- Closes the top of a wheel cover on a building-site cart; mortar falls on it.
- Datum: front axle, x forward, z up; y outward from the cart's side plate.
- Skin below its edge: inner face at x = -26 in front, at y = 116 back to x = -110, then a 600 mm radius and a straight run to y = 0 at x = -468.
- Fixing flange: follows the top's underside against the plate; screws at (-59, 264), (-229, 254) and (-394, 211), and needs 11 mm of metal above each.
- Brake actuator: highest point z = 249 at x = -122.
- Side plate's front edge ends at z = 277.
- Loads: knocks, a tool laid down.
- Quantity: 300 yearly.

Mortar should slide off, and the three screws already fall away to the rear. One arc of 900 mm radius passes 11 mm above all of them. It peaks at z = 276 and drops to 193 at the tail, and it clears the actuator by 26 mm. It slopes 25 degrees at the tail, but 9 at most from the front edge to the middle screw: there mortar stays, and has to be washed off before it sets.

The sheet curves one way only, so it is laser-cut flat from 1.52 mm DC01 and rolled. A domed top would need a press tool, which 300 a year would not repay. Its outline is the skin's inner plan, so the two meet edge to edge for an outside weld that is dressed before painting.

There are no holes in it. The fixings sit on the flange beneath, where mortar can't fill them.

CAD program (CadQuery, mm):

```python
"""Left skirt top; z = 0 is the floor, 100 below the front axle."""

import cadquery as cq

T_COVER = 1.52
SKIRT_X, SKIRT_TAIL, SKIRT_KNEE, SKIRT_OUT, SKIRT_PLAN_R = -24, -468, -281, 116, 600
SKIRT_R = 900
SKIRT_CENTRE = (-90, -524)


def skirt_plan():
    """What the skin encloses, seen from above."""
    return cq.Workplane("XY").polyline(
        [(SKIRT_TAIL, 0), (SKIRT_X - T_COVER, 0), (SKIRT_X - T_COVER, SKIRT_OUT), (SKIRT_KNEE, SKIRT_OUT)]
    ).close()


def skirt_room():
    room = (
        skirt_plan()
        .extrude(400)
        .edges("|Z and >X and >Y")
        .fillet(4)
        .edges("|Z")
        .edges(cq.selectors.NearestToPointSelector((SKIRT_KNEE, SKIRT_OUT, 200)))
        .fillet(SKIRT_PLAN_R)
    )
    curve = cq.Workplane("XZ").center(*SKIRT_CENTRE).circle(SKIRT_R).extrude(2 * SKIRT_OUT, both=True)
    return room.intersect(curve)


def make_left_skirt_top():
    return cq.Workplane(obj=skirt_room().faces(">Z").val().thicken(T_COVER))


result = make_left_skirt_top()
```
